This sleeve guides the sliding tube of a telescope inside a brass collar. Zero is the collar's inner end; plus is toward the eye.

- Sliding tube: 36 mm outside, waxed brass, pulled out 210 mm.
- Collar: M39 x 0.75 thread from 0 to 7, then a 40.2 mm bore to 50.
- Grip flange: slips over the sleeve's rear end with a 37.6 mm bore from 46, and seats on the end face at 51.2.
- End stop: a ring on the sliding tube, 36.1 to 38 mm across, strikes the sleeve at 0 with 100 N.
- Friction: a felt band 10 mm wide and 1 mm thick runs round the tube and must be squeezed by a fifth.
- The extended tube's end must not droop more than 0.5 mm from play.
- Yearly need: 200.

Droop sets the guide's length and fit. I bore it 36.1 mm and use the full 51.2 mm: 0.1 mm of play over 51 mm becomes just under 0.5 mm at 210 mm out. The felt goes in a groove near the middle, from 20 to 30 mm, so there is a plain land at each end. The groove is 37.6 mm across, which leaves 0.8 mm for 1 mm of felt.

The thread sits at the inner end, where the stop strikes. The 100 N passes straight into the collar and the thin sleeve behind carries none of it. The contact face is about 88 mm², so 1.1 MPa.

Behind the thread the outside drops to 37.5 mm, a 0.7 mm wall that fits the flange. It swells to 39 mm over the groove to keep that wall, still clear of the 40.2 mm bore. The piece is turned from C360 brass, with both lands bored in one chucking. The flange is soldered on before the felt is glued in.

The model, in CadQuery:

```python
"""Coupling sleeve. Guides the draw on two lands; the liner in the groove between them holds the focus."""

import cadquery as cq

RIM_AT = 440
EYECUP_AT = 482
PLAY = 0.1
SLEEVE_WALL = 0.7
EDGE = 0.2
LEDGE = 0.8
COUPLING_THREAD = 39
COUPLING_THREAD_L = 7
SPIGOT_L = 10
DRAW_D = 36
FELT_GAP = 0.8
DRAW_LINER = (20, 10)
DRAW_GROOVE_D = DRAW_D + 2 * FELT_GAP
COUPLING_AT = RIM_AT - SPIGOT_L
COUPLING_L = EYECUP_AT - LEDGE - COUPLING_AT
COUPLING_BORE = DRAW_D + PLAY
WAIST_D = COUPLING_BORE + 2 * SLEEVE_WALL


def section(*corners):
    """Half section through (diameter, z) corners."""
    return cq.Workplane("XZ").polyline([(d / 2, z) for d, z in corners]).close()


a, b, belly = DRAW_LINER[0], sum(DRAW_LINER), DRAW_GROOVE_D + 2 * SLEEVE_WALL
sleeve = section(
    (COUPLING_BORE, EDGE), (COUPLING_BORE + 2 * EDGE, 0),
    (COUPLING_THREAD - 2 * 0.5, 0), (COUPLING_THREAD, 0.5),
    (COUPLING_THREAD, COUPLING_THREAD_L - 1), (WAIST_D, COUPLING_THREAD_L),
    (WAIST_D, a - 2), (belly, a - 1), (belly, b + 1), (WAIST_D, b + 2),
    (WAIST_D, COUPLING_L), (COUPLING_BORE + 2 * EDGE, COUPLING_L), (COUPLING_BORE, COUPLING_L - EDGE),
    (COUPLING_BORE, b + 1), (DRAW_GROOVE_D, b), (DRAW_GROOVE_D, a), (COUPLING_BORE, a - 1),
).revolve(360, (0, 0, 0), (0, 1, 0))

result = sleeve
```
